Each corner wheel of a rover is driven by a servo inside it and steered from above. We need the part between steering shaft and wheel axle.

Datum: wheel centre; x up, z outboard along the axle, y across.

1. Wheel: 120 mm outside, z -50 to 50, inner radius 53.8 at its open inboard edge.
2. Axle: 7.95 mm, in two 8 x 22 x 7 mm bearings between clips at z 10 and 27, with 0.2 to 0.4 play.
3. Servo unit: x -15.2 to 39.8, y ±16.5, z -40.5 to 9, with a 6 mm stub on the axle's line back to z -44.5. M3 threads in its sides at x -11.7 and 36.3, z -23. The axle reaches 9 mm into it, to z 0. It must draw back 9.5 mm and come out sideways with the axle in place.
4. Steering shaft: 7.95 mm, upright through the datum, ending at x 64. A flat faces +y at x 71.6. A clip above presses down at x 79.1.
5. Loads: 38 N up and 23 N sideways at the ground; 1.7 N m about either shaft.
6. 80 a year, dry use.

The part has to reach from inside the wheel, round its inboard edge and over the tread, so it is an arch. Printed in PETG on its side plate, its layers follow the arch, and the load does not pull them apart.

The top arm is 15 mm deep and ends 4.1 mm above the tread. The leg starts 7 mm inboard of the wheel's edge. Inside the wheel, the roof's chamfered corners lie at √(46² + 19²) = 49.8 mm, which clears the rim by 4.0.

The roof over the servo is 5.7 mm thick and 40 wide. Even without the side plate's help it sees (38 × 52 + 23 × 103) / 217 = 20 MPa. One side stays open for the servo; the 3.5 mm plate on the other takes its two screws. The room runs back to z -52, so the servo's case can draw back 9.5 mm, off the axle, with 2 to spare, and its stub passes under the back wall.

The bearing housing is 16.7 mm wide, for 0.3 of play. Its pockets have a roof with 45° flanks and an 8.3 mm flat to bridge, as they are printed lying. The steering bore is reamed, and a cross screw in a brass insert bears on the shaft's flat.

CAD program (FreeCAD, mm):

```python
"""Steering knuckle."""

import math
import FreeCAD as App
import Part
from FreeCAD import Vector

M3_HOLE = 3.4
PRESS = 0.05                                    # interference of a press fit
INSERT_D = 4
INSERT_HOLE = INSERT_D - PRESS
LONG_INSERT_L, INSERT_WELL, IRON_HOLE = 5.7, 4.5, 5   # a set screw's insert, its distance from the axis, and the way in for the iron
BEARING_W = 7
POCKET_D, RIB_TIPS_D, CRUSH_RIB_D = 22.4, 21.92, 4   # a printed pocket grips its 608 by crush ribs
SHOULDER_D = 19
SHAFT_BORE = 8
CLIP_T = 0.9
LEAD_IN = 0.5
END_PLAY = 0.3                                  # between two clips or shoulders with a printed length between them
FLANGE = 3.5
WHEEL_R = 60
COUPLED = 9
COUPLER_L = 15
HOUSED = COUPLED + 1                            # from a shaft's coupled end to its first bearing
BRACKET_X = (-15.2, 39.8)
BRACKET_HALF = 16.5
BRACKET_HOLES, BRACKET_HOLE_Z = (-11.7, 36.3), 17
WHEEL_SPAN = 17                                 # between the wheel shaft's clips
HOUSING_W = WHEEL_SPAN - END_PLAY
HORN_Z = COUPLED - COUPLER_L
KNUCKLE_HALF, KNUCKLE_ROOF, KNUCKLE_CHIN = BRACKET_HALF + FLANGE, 46, -17
KNUCKLE_BACK, KNUCKLE_LEG, KNUCKLE_NOSE, KNUCKLE_ARM, KNUCKLE_ROOM = -74, -57, 19, 15, -52
BLOCK_Z = 140
KNUCKLE_TOP = BLOCK_Z - CLIP_T - WHEEL_R
KNUCKLE_SET = KNUCKLE_TOP - KNUCKLE_ARM / 2
X, Y, Z = Vector(1, 0, 0), Vector(0, 1, 0), Vector(0, 0, 1)


def block(x, y, z):
    """A box between two values on each axis."""
    return Part.makeBox(x[1] - x[0], y[1] - y[0], z[1] - z[0], Vector(x[0], y[0], z[0]))


def hole(d, start, way, length):
    return Part.makeCylinder(d / 2, length, start, way)


def polar(r, angle):
    return r * math.cos(math.radians(angle)), r * math.sin(math.radians(angle))


def bore(d, start, way, length, lead=LEAD_IN):
    """A through bore with a lead-in at each mouth."""
    r = d / 2
    return [
        hole(d, start, way, length),
        Part.makeCone(r + lead, r, lead, start, way),
        Part.makeCone(r + lead, r, lead, start + way * length, way * -1),
    ]


def bearing_pocket(mouth, way, roof):
    """A printed pocket for a 608, with crush ribs and a lead-in. It is printed lying, so it has a roof with 45° flanks and a flat top toward roof, and no rib there.
    So no support stands on a face that the bearing meets."""
    r, tips = POCKET_D / 2, RIB_TIPS_D / 2
    across = way.cross(roof)

    def point(u, v):
        return mouth + roof * u + across * v

    foot, top = polar(r, 45)[0], r + LEAD_IN
    arc = Part.Arc(point(foot, foot), point(-r, 0), point(foot, -foot)).toShape()
    flanks = Part.makePolygon([point(foot, -foot), point(top, top - 2 * foot), point(top, 2 * foot - top), point(foot, foot)])
    pocket = Part.Face(Part.Wire([arc] + flanks.Edges)).extrude(way * BEARING_W)
    for a in (52, 90, 135, 180, 225, 270, 308):
        pocket = pocket.cut(hole(CRUSH_RIB_D, point(*polar(tips + CRUSH_RIB_D / 2, a)), way, BEARING_W))
    return [pocket, Part.makeCone(r + LEAD_IN, r - LEAD_IN, 2 * LEAD_IN, mouth, way)]


def bearing_seats(start, way, length, roof):
    """A pocket at each end, and between them a shoulder for the outer rings."""
    return [
        hole(SHOULDER_D, start, way, length),
        *bearing_pocket(start, way, roof),
        *bearing_pocket(start + way * length, way * -1, roof),
    ]


def set_screw_seat(on_axis, out, reach):
    """The insert goes in from the bore's side, so that tightening seats it deeper. The iron brings it straight through the opposite wall,
    whose hole runs on as a well that keeps the melt out of the reamed bore."""
    return [
        hole(INSERT_HOLE, on_axis, out, INSERT_WELL + LONG_INSERT_L),
        hole(3.2, on_axis, out, reach),
        hole(IRON_HOLE, on_axis + out * INSERT_WELL, out * -1, INSERT_WELL + reach),
    ]


def drive_seat():
    # Hollows a knuckle for its servo module and bores it for the wheel's bearings
    cuts = [block((KNUCKLE_CHIN - 1, BRACKET_X[1] + 0.5), (-BRACKET_HALF, KNUCKLE_HALF + 1), (KNUCKLE_ROOM, HOUSED))]
    cuts += bearing_seats(Vector(0, 0, HOUSED), Z, HOUSING_W, roof=Y)
    for x in BRACKET_HOLES:
        cuts.append(hole(M3_HOLE, Vector(x, -KNUCKLE_HALF, HORN_Z - BRACKET_HOLE_Z), Y, FLANGE))
    return cuts


def knuckle_foot():
    face = HOUSED + HOUSING_W
    return [(face, KNUCKLE_ROOF), (face, KNUCKLE_CHIN), (-29, KNUCKLE_CHIN), (KNUCKLE_BACK, KNUCKLE_ROOF - 4)]


def make_steering_knuckle():
    under = KNUCKLE_TOP - KNUCKLE_ARM
    # side view: outward, up
    side = [*knuckle_foot(), (KNUCKLE_BACK, KNUCKLE_TOP), (KNUCKLE_NOSE, KNUCKLE_TOP), (KNUCKLE_NOSE, under), (KNUCKLE_LEG, under), (KNUCKLE_LEG, KNUCKLE_ROOF)]
    points = [Vector(up, -KNUCKLE_HALF, outward) for outward, up in side]
    knuckle = Part.Face(Part.makePolygon(points + points[:1])).extrude(Y * (2 * KNUCKLE_HALF))
    for z, radius in ((KNUCKLE_BACK, 19), (KNUCKLE_LEG, 4)):
        corners = [e for e in knuckle.Edges if abs(e.CenterOfMass.y) < 0.01 and abs(e.CenterOfMass.z - z) < 0.01]
        knuckle = knuckle.makeFillet(radius, corners)
    rims = [e for e in knuckle.Edges if abs(abs(e.CenterOfMass.y) - KNUCKLE_HALF) < 0.01]
    knuckle = knuckle.makeChamfer(1, rims)

    cuts = drive_seat()
    cuts += bore(SHAFT_BORE, Vector(under, 0, 0), X, KNUCKLE_ARM)
    cuts += set_screw_seat(Vector(KNUCKLE_SET, 0, 0), Y, KNUCKLE_HALF)
    for side in (1, -1):
        cuts.append(hole(6, Vector(KNUCKLE_SET, side * (KNUCKLE_HALF - 2), 0), Y * side, 2))
    for tool in cuts:
        knuckle = knuckle.cut(tool)
    return knuckle.removeSplitter()


result = make_steering_knuckle()
Part.show(result)
```
